- Carries one battery pack beside the centre of a drone.
- Datum: x outward from the craft's axis, y from the side arm's centre line, z = 0 on the arm's top.
- Supports at z = 0: the arm, 32 mm wide, with M3 bolts at x = 146 and 205; two posts with M3 bolts at x = 145, y = ±78.
- The centre plate ends at x = 134 on the same level.
- Pack: 190 mm along y, 78 wide, 2 kg, centred at x = 182. It lies on a glued 2 mm rubber pad, and nothing hard may touch it.
- Two straps, 20 x 1.5 mm, hold it at y = ±56.
- Leg screws with 7.6 mm heads lie below at x = 138, y = ±27, and must come out upward with the tray in place.
- Load: 59 N in a 3 g landing.
- 80 a year.

The load is small and the supports lie in one plane, so a flat plate does: 2.5 mm 6061, cut from sheet. It runs from x = 136, clear of the centre plate, to 221, the pack's outer face, and is 176 mm long, so the pack overhangs 7 mm at each end.

Each strap goes down through a 25 x 2.5 mm slot just inside the pack and comes back round the tray's outer edge. That pulls the pack down on both sides. The plate is tumbled before black anodising so that its edges spare the straps.

All four M3 holes lie under the pack. They are countersunk, so no head stands into the pad. Two 10 mm round notches in the inner edge let the leg screws out. Four windows, 62 x 31 mm, take out weight and leave a 23 mm strip over the arm, where the outer bolt sits.

CAD program (build123d, mm):

```python
"""Pack tray."""

from build123d import *

CLEAR = {2.5: 2.9, 3: 3.4, 4: 4.5}  # ISO 273 medium
SUNK_HEAD = (6.72, 1.86, 2)  # ISO 10642 M3
TRAY_BOLTS = (146, 205)
PLATE_T, PLATE_CORNER = 2.5, 6
STAY = (145, 78)
PACK_X = 182
PACK_W = 78
TRAY_FROM, TRAY_L, TRAY_WINDOW, TRAY_WINDOW_Y = 136, 176, (62, 31, 6), (27, 64)  # windows
TRAY_NOTCH = 10  # over the leg screws at x = 138
STRAP_Y = 56
STRAP_W = 20
CHEEK_Y = 27
CHEEK_SCREWS = (110, 138)


def tray_holes():
    return [*((r, 0) for r in TRAY_BOLTS), (STAY[0], STAY[1]), (STAY[0], -STAY[1])]


def tray_windows():
    with BuildSketch() as windows:
        with Locations(*[(PACK_X, side * y) for y in TRAY_WINDOW_Y for side in (1, -1)]):
            RectangleRounded(*TRAY_WINDOW)
    return windows.sketch


outer = PACK_X + PACK_W / 2
with BuildPart() as tray:
    with BuildSketch():
        with Locations(((TRAY_FROM + outer) / 2, 0)):
            RectangleRounded(outer - TRAY_FROM, TRAY_L, PLATE_CORNER)
        with Locations(*[(PACK_X - PACK_W / 2 - PLATE_T / 2, y) for y in (STRAP_Y, -STRAP_Y)]):
            SlotOverall(STRAP_W + 2 * PLATE_T, PLATE_T, rotation=90, mode=Mode.SUBTRACT)
        with Locations(*[(CHEEK_SCREWS[1], y) for y in (CHEEK_Y, -CHEEK_Y)]):
            Circle(TRAY_NOTCH / 2, mode=Mode.SUBTRACT)
        add(tray_windows(), mode=Mode.SUBTRACT)
    extrude(amount=PLATE_T)
    with Locations(*[(x, y, PLATE_T) for x, y in tray_holes()]):
        CounterSinkHole(CLEAR[3] / 2, SUNK_HEAD[0] / 2, counter_sink_angle=90)

result = tray.part
```
